We need the tyre for the driven wheels of an indoor research rover, 120 a year. Smooth dry floors, 5 to 35 °C, up to 1.4 m/s. The rover has no springs.

The axle runs 76 mm above the floor. The tyre sits on a rigid core of phenolic laminate, 30 mm wide, with a 64 mm bore. The core's rim is 96 mm across at both faces and rises in a cone to 108 mm at 6 mm from each face; between the cones it is cylindrical. Discs 100 mm across are bolted to both faces.

Each tyre carries 250 N and drives with 2.4 N m. It may skid sideways with 200 N and must not creep or roll off the core. Distance is measured from wheel turns, so it must run true to the core's bore. On the inner side, the frame's screw heads are 8 mm away.

Grip, some cushioning and a steady rolling radius all point to a solid rubber tyre. An air tyre's radius would change with its pressure and upset the distance measurement. I choose natural rubber, pressed and cured directly on the core.

The outside is 152 mm, twice the axle's height, and 30 mm wide, level with the core. That leaves 22 mm of rubber over the rim as the only spring. The tread is flat, with 1 mm rounded edges, and needs no pattern on smooth floors.

The bond carries little: 2.4 N m at 54 mm radius is 44 N, spread over π × 108 × 18 = 6,100 mm² of the cylinder alone. Against a sideways skid, the rubber also grips the rim's cones on both sides.

The mould parts in the middle of the tread and centres the core by its bore, so the tyre runs true to it.

The model, in build123d:

```python
"""Tyre."""

from build123d import *

WHEEL_D, WHEEL_W = 152, 30
CORE_D = 96
CORE_CROWN_D = 108
CORE_SHOULDER = 4
TYRE_EDGE = 1


def turned(outline):
    """The half section of a round piece, from (diameter, z) corners."""
    with BuildSketch(Plane.XZ) as section:
        Polygon(*[(d / 2, z) for d, z in outline], align=None)
    return section.sketch


def core_rim():
    # The crowned rim that keys the tyre, from z = 0 upward
    low, high = CORE_SHOULDER, WHEEL_W - CORE_SHOULDER
    return [(CORE_D, 0), (CORE_CROWN_D, low + 2), (CORE_CROWN_D, high - 2), (CORE_D, WHEEL_W)]


with BuildPart() as part:
    revolve(turned([(WHEEL_D, 0), (WHEEL_D, WHEEL_W)] + core_rim()[::-1]), Axis.Z)
    fillet(part.edges().filter_by(GeomType.CIRCLE).group_by(SortBy.RADIUS)[-1], TYRE_EDGE)

result = part.part
```
